Our bought air gripper has plain steel jaws, and we need the piece that carries an exchangeable finger on each. Datum is the jaw's screw hole, on its outer face. The jaw is 18 mm wide and 8 thick, and that face runs 10 mm up and 4.5 mm down from the hole. One M4 screw comes through from inside and stands 8 mm out of the face. The finger has a tongue 11 mm wide and 7 thick; its back lies 10 mm out from the jaw's face, and its M3 screw sits 20.5 mm below the datum. The tongue's upper end lies 16.3 mm below the datum, and the shoulders where the finger widens to 22 mm lie 29.3 mm below it; the holder must end above them. Gripping pushes the finger outward with 70 N, 47 mm below the datum. Workshop air and some coolant. 2,000 a year.

A single screw holds the piece on the jaw, so the shape has to stop it turning. Two cheeks reach 2 mm round the jaw's sides with 0.1 mm play in all. It is milled from 6061-T6, tumbled and anodised; at this number no casting tool pays.

The gripping force tips the holder about its upper edge, 5.5 mm above the screw. The M4 then sees 70 × 52.8 / 5.5 = 672 N, which 8 mm of thread in aluminium carries easily.

Below, an 11.1 mm slot takes the finger's tongue and keeps it straight. It is 8 mm deep, so the 7 mm tongue lies below the surface. Its upper corners are rounded to 2.6 mm for the cutter. The floor is 10 mm thick and tapped M3, so fingers change from outside while the holder stays on. The upper outer edge has a 9 mm bevel. There are also four shallow holes in the back and two in each side. Those in the back are 4 mm wide but only 3.4 mm apart, so they run into one another and are cut with an end mill; a drill would wander.

The model, in CadQuery:

```python
"""Finger holder. x runs outward and z down toward the fingertip; the datum, the jaw's screw hole on its outer face, is at x = 26, y = 0, z = 79.5."""

import cadquery as cq

JAW_OUT = 26
JAW_W = 18
JAW_SCREW_Z = 79.5
HOLDER_IN, HOLDER_OUT, HOLDER_TOP, HOLDER_END, HOLDER_W, HOLDER_BEVEL = 24, 44, 74, 107, 25, 9
TENON_IN, TENON_TOP, TENON_W, TENON_SCREW_Z = 36, 94, 11, 100
INDEX_HOLES, INDEX_Z, INDEX_D, INDEX_DEPTH = (-5.1, -1.7, 1.7, 5.1), 94, 4, 3
SIDE_HOLES, SIDE_HOLE_X, SIDE_HOLE_D, SIDE_HOLE_DEPTH = (86, 95), 32, 2.5, 4


def block(x0, x1, width, z0, height):
    return cq.Workplane("XY").box(x1 - x0, width, height, centered=(False, True, False)).translate((x0, 0, z0))


def across_jaw(x, y, z, d, depth):
    return cq.Workplane("YZ", origin=(x, y, z)).circle(d / 2).extrude(depth)


holder = (
    block(HOLDER_IN, HOLDER_OUT, HOLDER_W, HOLDER_TOP, HOLDER_END - HOLDER_TOP)
    .edges(">X and <Z").chamfer(HOLDER_BEVEL)
    .edges(">X and >Z").chamfer(2)
)
# cheeks beside the jaw
holder = holder.cut(block(HOLDER_IN, JAW_OUT, JAW_W + 0.1, HOLDER_TOP, HOLDER_END - HOLDER_TOP))

tenon_slot = block(TENON_IN, HOLDER_OUT, TENON_W + 0.1, TENON_TOP - 3, 30).edges("|X").fillet(2.6)
holder = holder.cut(tenon_slot)

holder = holder.cut(across_jaw(0, 0, JAW_SCREW_Z, 4, HOLDER_OUT))
holder = holder.cut(across_jaw(0, 0, TENON_SCREW_Z, 3, TENON_IN))
for y in INDEX_HOLES:
    holder = holder.cut(across_jaw(JAW_OUT, y, INDEX_Z, INDEX_D, INDEX_DEPTH))

side_holes = (
    cq.Workplane("XZ", origin=(0, HOLDER_W / 2, 0))
    .pushPoints([(SIDE_HOLE_X, z) for z in SIDE_HOLES])
    .circle(SIDE_HOLE_D / 2)
    .extrude(SIDE_HOLE_DEPTH)
)
holder = holder.cut(side_holes).cut(side_holes.mirror("XZ"))

result = holder
```
